- Joins any stock IEC 71 B14 motor to a worm gearbox. The motor must come off without losing oil, and its bolts must stay on the gearbox.
- Datum: the housing's end face on the worm axis, positive toward the motor.
- Housing: 47 mm bore; six M5 threads on a 58 mm circle, the first level. Behind each motor bolt is a pocket 13 mm across and 2.3 mm deep.
- Worm bearing 6005: outer ring ends at -7 mm, followed by a 0.5 mm shim.
- Worm shaft: 25 mm across, reaching +17 mm; seal 25 x 35 x 7 mm.
- Motor: face at +20 mm, 105 mm across; spigot 70 x 2.5 mm; four tapped M6 on 85 mm at 45°.
- Loads: 1,200 N worm thrust toward the motor, 1.7 Nm, and the overhung motor of an 8 kg unit.
- Make 20,000 a year for hosed halls at 40 °C.

The flange seals the gearbox by itself, so removing the motor never opens the oil. It is die-cast in A380, turned, drilled and painted.

- **Nose:** it enters the 47 mm bore with 0.02 mm play a side and ends at -6.5 mm, against the shim. Worm thrust of 1,200 N on its 355 mm² end is 3.4 MPa. A groove 1.5 mm deep squeezes a 2 mm O-ring by 25%.
- **Six screws from inside:** heads sit in the hollow neck, under the motor.
- **Captive bolts:** the motor's holes are tapped, so M6 x 18 bolts enter from behind. They stand 8 mm proud, so to draw back they need that plus a 4 mm head. The 10 mm neck and the 2.3 mm pocket give 12.3 mm.
- **Register:** the recess is 3 mm deep for a 2.5 mm spigot, so the faces meet first.
- **Disc:** cored out to 3.5 mm, with full-depth bosses at the bolts and four gussets behind.

CAD program (CadQuery, mm):

```python
"""Input flange."""

from math import cos, radians, sin, tan
import cadquery as cq

STOCK = 0.5
DRAFT = 1.5
PLAY = 0.02
LEAD_IN = 0.6
LEAD_IN_ANGLE = 30
QUARTERS = (0, 90, 180, 270)


def polar(r, angle):
    return r * cos(radians(angle)), r * sin(radians(angle))


def lead_in(r, mouth, way=1):
    """The cone that leads into a bore, as radius and length from its mouth inward; the bore opens toward way."""
    return [(r + LEAD_IN, mouth), (r, mouth - way * LEAD_IN / tan(radians(LEAD_IN_ANGLE)))]


B6005 = (25, 47, 12)
INPUT_SEAL = (25, 35, 7)
HALF = 50
NECK_SCREWS = [polar(29, a) for a in range(0, 360, 60)]
SHIM_Y = 43
SHIM_T = 0.5
GROOVE_Z, GROOVE_W, GROOVE_DEPTH = -4.3, 2.8, 1.5  # for O-rings of 2 cord
MOTOR_Y = 70
FLANGE_R = 52.5
REGISTER_R = 35
REGISTER_H = 2.5
FLANGE_BOLTS = [polar(42.5, a + 45) for a in QUARTERS]
FLANGE_L, NECK_L, NECK_FLOOR, DISC_T = MOTOR_Y - HALF, 10, 4.5, 3.5
NOSE_Z, NOSE_R = SHIM_Y + SHIM_T - HALF, B6005[1] / 2
FLANGE_SPIGOT = [(NOSE_R - 0.5, NOSE_Z), (NOSE_R - PLAY, NOSE_Z + 1), (NOSE_R - PLAY, 0)]
FLANGE_BORE = [(INPUT_SEAL[1] / 2, NOSE_Z), *lead_in(INPUT_SEAL[1] / 2, NECK_FLOOR)[::-1]]
RECESS_R = REGISTER_R + PLAY  # 70 F7 for the motor's 70 j6
STATOR_R = 55


def turned(profile, closed=False):
    """Revolves (radius, length) points about z; an open profile is closed along the axis."""
    points = list(profile)
    if not closed:
        points += [(0, profile[-1][1]), (0, profile[0][1])]
    return cq.Workplane("XZ").polyline(points).close().revolve(360, (0, 0, 0), (0, 1, 0))


def band(r0, r1, z0, z1):
    """A ring of square section: a collar, or, subtracted, a bore, face or groove."""
    return turned([(r0, z0), (r1, z0), (r1, z1), (r0, z1)], closed=True)


def drilled(z, points, d, depth):
    """Holes that go down from z, to be subtracted."""
    return cq.Workplane("XY", origin=(0, 0, z)).pushPoints(points).circle(d / 2).extrude(-depth)


def lobed(z, height, r, blend, centres, radius, taper=DRAFT):
    """A drafted disc with blended bosses, whose small end lies at z."""
    outline = (
        cq.Sketch()
        .circle(r)
        .push(centres)
        .circle(radius)
        .reset()
        .clean()
        .vertices()
        .filter(lambda v: abs(v.Center().Length - r) < 1e-4)
        .fillet(blend)
        .reset()
    )
    plane = cq.Plane(origin=(0, 0, z + height), xDir=(1, 0, 0), normal=(0, 0, -1))
    return cq.Workplane(plane).placeSketch(outline).extrude(height, taper=taper)


def cast_input_flange():
    back, floor = FLANGE_L + STOCK, NECK_L + DISC_T
    flange = turned([(FLANGE_R - 0.3, NECK_L), (FLANGE_R, back)]).edges("<Z").fillet(1.5)
    flange = flange.union(lobed(-STOCK, NECK_L + STOCK, 31.3, 4, NECK_SCREWS, 8))
    flange = flange.union(turned([(NOSE_R + 0.3, NOSE_Z - STOCK), (NOSE_R + STOCK, 0)]))
    gusset = (
        cq.Workplane("XY", origin=(39, 0, NECK_L))
        .rect(20, 2.8)
        .workplane(offset=1 - NECK_L)
        .center(-9, 0)
        .rect(2, 1.8)
        .loft()
    )
    for a in QUARTERS:
        flange = flange.union(gusset.rotate((0, 0, 0), (0, 0, 1), a))

    # Cored from the motor side, leaving the register ring, four bolt bosses and the rim
    flange = flange.cut(turned([(REGISTER_R - 0.7, floor), (REGISTER_R - 0.4, back)]))
    core = turned([(38.5, floor), (49, floor), (49.4, back), (38.1, back)], closed=True)
    flange = flange.cut(core.edges("<Z").fillet(1))
    spread = 2 * (back - floor) * tan(radians(3))
    for width, start in ((11, 45), (2.5, 0)):
        flange = flange.union(
            cq.Workplane("XY", origin=(0, 0, floor))
            .polarArray(43.5, start, 360, 4)
            .rect(14 + spread, width + spread)
            .extrude(back - floor, taper=3)
        )
    flange = flange.cut(lobed(NECK_FLOOR, floor - NECK_FLOOR, 28.3, 3, NECK_SCREWS, 5, taper=2))
    return flange.cut(
        turned([(20.5, NOSE_Z - STOCK), (20, NOSE_Z + 1.5), (16.8, NOSE_Z + 1.5), (17.1, NECK_FLOOR)])
    )


result = (
    cast_input_flange()
    .cut(turned([(0, NOSE_Z), *FLANGE_SPIGOT, (HALF, 0), (HALF, -HALF), (0, -HALF)], closed=True))
    .cut(band(NOSE_R - GROOVE_DEPTH, HALF, GROOVE_Z, GROOVE_Z + GROOVE_W))
    .cut(band(0, STATOR_R, FLANGE_L, HALF))
    .cut(drilled(FLANGE_L, [(0, 0)], 2 * RECESS_R, REGISTER_H + STOCK))
    .cut(turned(FLANGE_BORE))
    .cut(drilled(NECK_FLOOR, NECK_SCREWS, 5.5, NECK_FLOOR))
    .cut(drilled(FLANGE_L, FLANGE_BOLTS, 6.6, FLANGE_L - NECK_L))
)
```
